The shin of our biped needs a link between the ankle's bracket below and the knee's servo holder above. Measure from the centre of the ankle bracket's screw pattern, on its level top face.

- Ankle bracket: two M3 screws, 7 mm ahead of the datum and 7 mm behind it.
- Knee holder: an upright face 14 mm ahead of the datum, looking forward. Its pattern centre is 26.5 mm up, with M3 screws 7 mm above and below it.
- Both patterns have an 8 mm hole in the middle, which a bench pin uses to line the parts up.
- A cable tie 2.5 mm wide holds the ankle servo's lead against the link's side edge. It passes through the link and the ankle bracket 7 mm beside the datum, toward the other leg.
- The knee holder's lower end hangs 7.75 mm above the level face. The link, its nuts and its screw ends must fit under it.

A stalled knee can put 1.96 N m through the link, bending it fore and aft. The robot walks indoors. Two a year.

A level face and an upright face, one bend apart: a folded strip is the shortest way between them. I cut it from 2 mm 5052-H32 by laser and fold it once.

The short leg lies on the ankle bracket, and the long leg stands in front of the knee holder. The strip is 25 mm wide with rounded ends.

Bending governs. At the first screw hole 21.9 mm of width is left, with a section modulus of 21.9 × 2² / 6 = 14.6 mm³, so a stalled knee gives 1,960 / 14.6 = 134 MPa. The alloy yields at 160 MPa or more. The row through the 8 mm hole is narrower, but there the neighbour's plate lies against the strip, screwed to it on both sides of the row, and shares the load.

Under the holder, 2 mm of sheet leaves 5.75 mm for the nuts and screw ends. The screw holes are drilled to 3.1 mm in a jig after folding, so that the shin comes out square.

The model, in FreeCAD:

```python
"""L bracket. The origin is the fold's outer corner, 16 mm ahead of the brief's datum; y runs backward and z up."""

import math

import FreeCAD as App
import Part
from FreeCAD import Vector

SHEET = 2
BEND_R = 2
BORE = 8  # middle of the pattern, for the bench pin
M3_CLOSE = 3.1  # drilled in a jig, where the screws also square two parts
PATTERN_R = 7  # 25T disc horn standard: four M3 on a circle of 14
STRAP = 25  # width of the strip, and of the ankle bracket
L_LONG = 26.5  # outer corner to the pattern of each leg
L_SHORT = 16


def ring_of_four(x=0, y=0):
    return [(x + PATTERN_R, y), (x, y + PATTERN_R), (x - PATTERN_R, y), (x, y - PATTERN_R)]


def pattern(x=0, y=0, middle=BORE, small=M3_CLOSE):
    """The hole pattern of each leg, as (x, y, diameter)."""
    return [(x, y, middle), *[(*p, small) for p in ring_of_four(x, y)]]


def leg(reach):
    """A flat leg along y, from the end of the bend, rounded about its pattern."""
    half = STRAP / 2
    start = BEND_R + SHEET
    a = Vector(-half, start, 0)
    b = Vector(half, start, 0)
    c = Vector(half, reach, 0)
    d = Vector(-half, reach, 0)
    outline = Part.Wire([
        Part.makeLine(a, b),
        Part.makeLine(b, c),
        Part.Arc(c, Vector(0, reach + half, 0), d).toShape(),
        Part.makeLine(d, a),
    ])
    plate = Part.Face(outline).extrude(Vector(0, 0, SHEET))
    holes = [Part.makeCylinder(d / 2, SHEET + 2, Vector(x, y, -1)) for x, y, d in pattern(0, reach)]
    return plate.cut(holes)


def bend():
    """The quarter turn between the legs."""
    outer = BEND_R + SHEET
    x = -STRAP / 2

    def middle(radius):
        p = outer - radius * math.sqrt(0.5)
        return Vector(x, p, p)

    a = Vector(x, 0, outer)
    b = Vector(x, outer, 0)
    c = Vector(x, outer, SHEET)
    d = Vector(x, SHEET, outer)
    section = Part.Wire([
        Part.Arc(a, middle(outer), b).toShape(),
        Part.makeLine(b, c),
        Part.Arc(c, middle(BEND_R), d).toShape(),
        Part.makeLine(d, a),
    ])
    return Part.Face(section).extrude(Vector(STRAP, 0, 0))


upright = leg(L_LONG).rotated(Vector(0, 0, 0), Vector(1, 0, 0), 90).translated(Vector(0, SHEET, 0))
bracket = bend().multiFuse([leg(L_SHORT), upright]).removeSplitter()

result = bracket
Part.show(result)
```
